Body of a 120 W conveyor motor, with its terminal box on top. It holds the stator and sheds its heat to air blown forward from a rear fan. Halls reach 40 °C, with dust and splashes. Make 20,000 a year.

Zero is the front joint on the motor axis; x runs rearward, z up.

- Stator: 90.09 mm across, x 22 to 77, reaction 0.83 Nm. Its top groove slides over a 3 mm pin at x 41.
- End shields at x 0 and 108: 97 mm recesses, 3.5 mm deep. M5 screws at 45°, on circles of 120 mm in front and 112 mm behind.
- Fan cowl over the rear 6 mm: 120 mm inside, across flats.
- Lid, 97 x 99 mm, underside at z 96.5; M5 screws at x 7 and 91, y ±43. Its 2 mm gasket must be squeezed to 1.5, and the lid earthed.
- Terminal board, underside z 60: M4 screws at x 32 and 50.
- Earth screw, M4, on a face at z 60: x 14.5, y -23 (left, seen from the fan).
- Plates on both sides, at y ±60 and z 0: 2.5 mm holes at x 14.5 and 92.5, an M5 thread at x 53.5.

Heat has to pass from the stator to the air, so the stator is shrunk into a 4 mm aluminium wall with fins on three sides. The terminal box takes the fourth. The fins on each side stand parallel instead of radially, so that one slide can draw off them all. They reach up to 59 mm from the axis, 1 mm inside the cowl, and the air runs between them.

The stator is 0.09 mm tight. From 20 to 100 °C the aluminium outgrows the steel by 90 x 0.000011 x 80 = 0.08 mm, which leaves little grip; the pin then stops the stator from turning. A shoulder sets its depth.

Tube and box are one A380 die casting, so no joint between them needs sealing. Joints, spigots and stator bore are machined.

Round the lid screws stand bare pads 1.5 mm high. They stop the gasket's squeeze there and earth the lid. Closed cable entries are cast into both sides of the box.

The model, in CadQuery:

```python
"""Frame.

Zero is on the motor axis at the middle of the terminal box, and x runs forward: the brief's x is 49 - x, its y is -y.
BOX_X, STATOR_X and STATOR_PIN_X count from the gearbox joint, 89 ahead of that zero.
"""

import cadquery as cq
from math import cos, radians, sin, tan

DRAFT, STOCK = 1.5, 0.6  # on castings
SPIGOT_PLAY = 0.06
BOX_X, FRAME_FRONT, FRAME_REAR = -89, 49, -59  # the frame's joints, from the box's middle
FRAME_D, FRAME_SPIGOT, FIN_PITCH, FIN_TIP = 98, 97, 8.3, 59
FRONT_SCREW_R, REAR_SCREW_R = 60, 56
PLATE_BOSSES, MIDDLE_BOSS = (-43.5, 34.5), -4.5
STATOR_X = -89.5
STACK = 55
STATOR_D = 90
STATOR_PIN_X = -81
BOX_TOP = 95
GASKET_GAP = 1.5
LID_PAD = 7.6
LID_HOLES = [(u, v) for u in (-42, 42) for v in (-43, 43)]
STUD_PITCH = 18
BOARD_X, BOARD_Z, EARTH = 8, 58, (34.5, 23)
BOARD_HOLES = [(-STUD_PITCH / 2, 0), (STUD_PITCH / 2, 0)]
BOARD_POSTS = [EARTH, *[(BOARD_X + u, v) for u, v in BOARD_HOLES]]


def polar(radius, angle):
    return radius * cos(radians(angle)), radius * sin(radians(angle))


def four(radius, start=45):
    return [polar(radius, start + 90 * k) for k in range(4)]


def facing(normal, origin):
    """A workplane with its x along the frame."""
    return cq.Workplane(cq.Plane(origin, (1, 0, 0), normal))


def turned(at, points):
    """A section of (radius, z) points, revolved about the normal at each point of a workplane."""
    body = cq.Workplane("XZ").polyline(points).close().revolve(360, (0, 0, 0), (0, 1, 0)).val()
    return at.eachpoint(lambda loc: body.moved(loc), True)


def rod(at, d, start, end, draft=0):
    """A round along a workplane's normal; with draft it narrows toward its end."""
    return turned(at, [(0, start), (d / 2, start), (d / 2 - abs(end - start) * tan(radians(draft)), end), (0, end)])


def drilled(at, d, depth, core=0):
    """Drilled holes under a workplane; with a core size they are tapped, and the drill runs 3 further."""
    r, floor = (core / 2, depth + 3) if core else (d / 2, depth)
    step = [(r, -depth), (r, -floor)] if core else []
    return turned(at, [(0, 0), (d / 2, 0), (d / 2, -depth), *step, (0, -floor - 0.6 * r)])


def rounded(width, height, radius):
    return cq.Sketch().rect(width, height).vertices().fillet(radius)


def crowned(x0, x1, z0, z1, half, corner=0, draft=DRAFT):
    """A block drafted both ways from a parting at y = 0, with rounded upright corners."""
    block = (
        cq.Workplane("XZ", origin=((x0 + x1) / 2, 0, (z0 + z1) / 2))
        .rect(x1 - x0, z1 - z0)
        .extrude(half, taper=draft)
        .mirror("XZ", union=True)
    )
    if corner:
        block = block.edges("|Z and (<Y or >Y)").fillet(corner)
    return block


def above(z):
    """All that is to be faced off over a height."""
    return cq.Workplane("XY", origin=(0, 0, z)).rect(200, 200).extrude(50)


def band(x):
    """The cushion shape where frame and flanged shield are screwed together."""
    outline = cq.Workplane("YZ", origin=(x, 0, 0)).moveTo(*polar(65.5, -40))
    for a in range(0, 360, 90):
        outline = outline.threePointArc(polar(57, a), polar(65.5, a + 40))
        outline = outline.threePointArc(polar(66.5, a + 45), polar(65.5, a + 50))
    return outline.close().extrude(-9)


def cast_frame():
    rear, front = FRAME_REAR - STOCK, FRAME_FRONT + STOCK
    frame = cq.Workplane("XY")
    for turn, count in ((0, 4), (180, 4), (270, 3)):
        fins = cq.Workplane("YZ", origin=(rear, 0, 0))
        for k in range(-count, count + 1):
            tip, v = 51 if abs(k) == 4 else FIN_TIP, k * FIN_PITCH
            root = 0.9 + (tip - 30) * tan(radians(2))
            fins = fins.polyline([(30, v - root), (tip, v - 0.9), (tip, v + 0.9), (30, v + root)]).close()
        fins = fins.extrude(FRAME_FRONT - 5 - rear)
        frame = frame.union(fins.rotate((0, 0, 0), (1, 0, 0), turn))
    back = [(0, FRAME_FRONT - 7.6), (45, FRAME_FRONT - 7.6), (70, FRAME_FRONT - 6.3), (70, front), (0, front)]
    frame = frame.union(band(front).intersect(turned(cq.Workplane("YZ"), back)))
    for _, z in four(FRONT_SCREW_R)[1:3]:  # lands for the screw heads
        frame = frame.union(crowned(FRAME_FRONT - 7.9, FRAME_FRONT, z - 4.6, z + 4.6, 46.6, draft=0.55))
    for low in (33.2, -45.2):  # lugs for the rear shield
        lug = crowned(rear - 5, rear + 9, low, low + 12, 45, draft=1)
        frame = frame.union(lug.intersect(rod(cq.Workplane("YZ"), 125, rear, 0)))
    frame = frame.cut(rod(cq.Workplane("YZ").pushPoints(four(REAR_SCREW_R)), 3.9, rear, rear + 7, 3))

    frame = (
        frame.union(crowned(-47.6, 47.6, 30, 50, 27, 3, 1))
        .union(crowned(-48.4, 48.4, 47, 82, 48, 5, 1))
        .union(crowned(-51, 51, 79.2, BOX_TOP + 2, 52, 5, 1))
        .cut(above(BOX_TOP + STOCK))
    )
    posts = rod(cq.Workplane("XY").pushPoints([(1.03 * x, 1.03 * y) for x, y in LID_HOLES]), 13, 51, BOX_TOP + 1, 0.8)
    for size, depth in (((89, 90), 44), ((91, 92.5), 13)):
        room = facing((0, 0, -1), (0, 0, BOX_TOP + STOCK)).rect(*size).extrude(depth, taper=DRAFT)
        frame = frame.cut(room.cut(posts))
    lid = cq.Workplane("XY", origin=(0, 0, BOX_TOP)).pushPoints(LID_HOLES)
    frame = frame.union(rod(lid, LID_PAD + 0.4, 0, GASKET_GAP + STOCK, 3)).cut(rod(lid, 3.9, 2.5, -10.5, 2))
    well = facing((0, 0, -1), (0, 0, 53)).placeSketch(rounded(85, 47, 3)).extrude(15, taper=3)
    frame = frame.cut(well)
    frame = frame.union(rod(cq.Workplane("YZ"), FRAME_D, rear - 3, front + 3))
    frame = frame.union(rod(cq.Workplane("XY").pushPoints(BOARD_POSTS), 9.6, 40, BOARD_Z + 2, 2))
    way = facing((0, 0, -1), (-35, 0, 53)).placeSketch(rounded(14, 36, 4)).extrude(16, taper=3)  # way for the leads
    frame = frame.cut(way)
    for end in (rear - 4, front + 4):
        frame = frame.cut(rod(cq.Workplane("YZ"), STATOR_D - 2.2, -5, end, -0.8))

    for side in (1, -1):
        out = (0, side, 0)
        plate = facing(out, (0, 0, 0)).pushPoints([(x, 0) for x in PLATE_BOSSES])
        frame = frame.union(rod(plate, 9.4, 48, FIN_TIP + 1, 2))
        boss = facing(out, (MIDDLE_BOSS, side * 48, 0)).placeSketch(rounded(10.4, 10.8, 1.5)).extrude(FIN_TIP - 47, taper=2)
        frame = frame.union(boss)
        frame = frame.cut(rod(facing(out, (MIDDLE_BOSS, 0, 0)), 3.9, FIN_TIP + 1, FIN_TIP - 9, 2.5))
        for x, d in ((-18.5, 18), (19.5, 21)):  # knock-outs for M16 and M20 glands
            entry, r = (x, side * 48, 65), d / 2
            groove = [(0, 0), (0, -1), (r - 2.4, -1), (r - 1.8, -2.6), (r - 0.3, -2.6), (r, -0.8), (r + 3.8, -0.8), (r + 4.2, 0)]
            frame = frame.cut(turned(facing(out, entry), groove))
            slot = facing((0, -side, 0), entry).rect(2, 0.5 * d).extrude(2.2, taper=8)
            frame = frame.cut(slot)
    return frame


r = (FRAME_SPIGOT - SPIGOT_PLAY) / 2
frame = cast_frame()
for x, way in ((FRAME_FRONT, 1), (FRAME_REAR, -1)):
    spigot = [(68.5, 0), (r, 0), (r, 2.5), (r - 0.5, 3), (30, 3), (30, 5), (68.5, 5)]
    frame = frame.cut(turned(cq.Workplane("YZ"), [(u, x + way * v) for u, v in spigot]))
frame = frame.cut(rod(cq.Workplane("YZ"), STATOR_D, STATOR_X - STACK / 2 - BOX_X, 60))
frame = frame.cut(rod(cq.Workplane("YZ", origin=(FRAME_FRONT, 0, 0)), STATOR_D + 1, 3, 1, 30))
frame = frame.cut(above(BOX_TOP))
frame = frame.union(rod(cq.Workplane("XY", origin=(0, 0, BOX_TOP)).pushPoints(LID_HOLES), LID_PAD, 0, GASKET_GAP))

frame = (
    frame.cut(drilled(cq.Workplane("XY", origin=(0, 0, BOX_TOP + GASKET_GAP)).pushPoints(LID_HOLES), 5, 11, 4.2))
    .cut(drilled(cq.Workplane("XY", origin=(0, 0, BOARD_Z + 2)).pushPoints(BOARD_POSTS), 4, 8.2, 3.3))
    .cut(drilled(cq.Workplane("YZ", origin=(FRAME_FRONT, 0, 0)).pushPoints(four(FRONT_SCREW_R)), 5.5, 8))
    .cut(drilled(cq.Workplane("ZY", origin=(FRAME_REAR, 0, 0)).pushPoints(four(REAR_SCREW_R)), 5, 11))
    .cut(drilled(cq.Workplane("XY", origin=(STATOR_PIN_X - BOX_X, 0, FRAME_D / 2 + 0.1)), 3, 5))
)
for side in (1, -1):
    pads = facing((0, side, 0), (0, side * (FIN_TIP + 1), 0))
    frame = frame.cut(drilled(pads.pushPoints([(x, 0) for x in PLATE_BOSSES]), 2.5, 6))
    frame = frame.cut(drilled(pads.pushPoints([(MIDDLE_BOSS, 0)]), 5, 7, 4.2))

result = frame
```
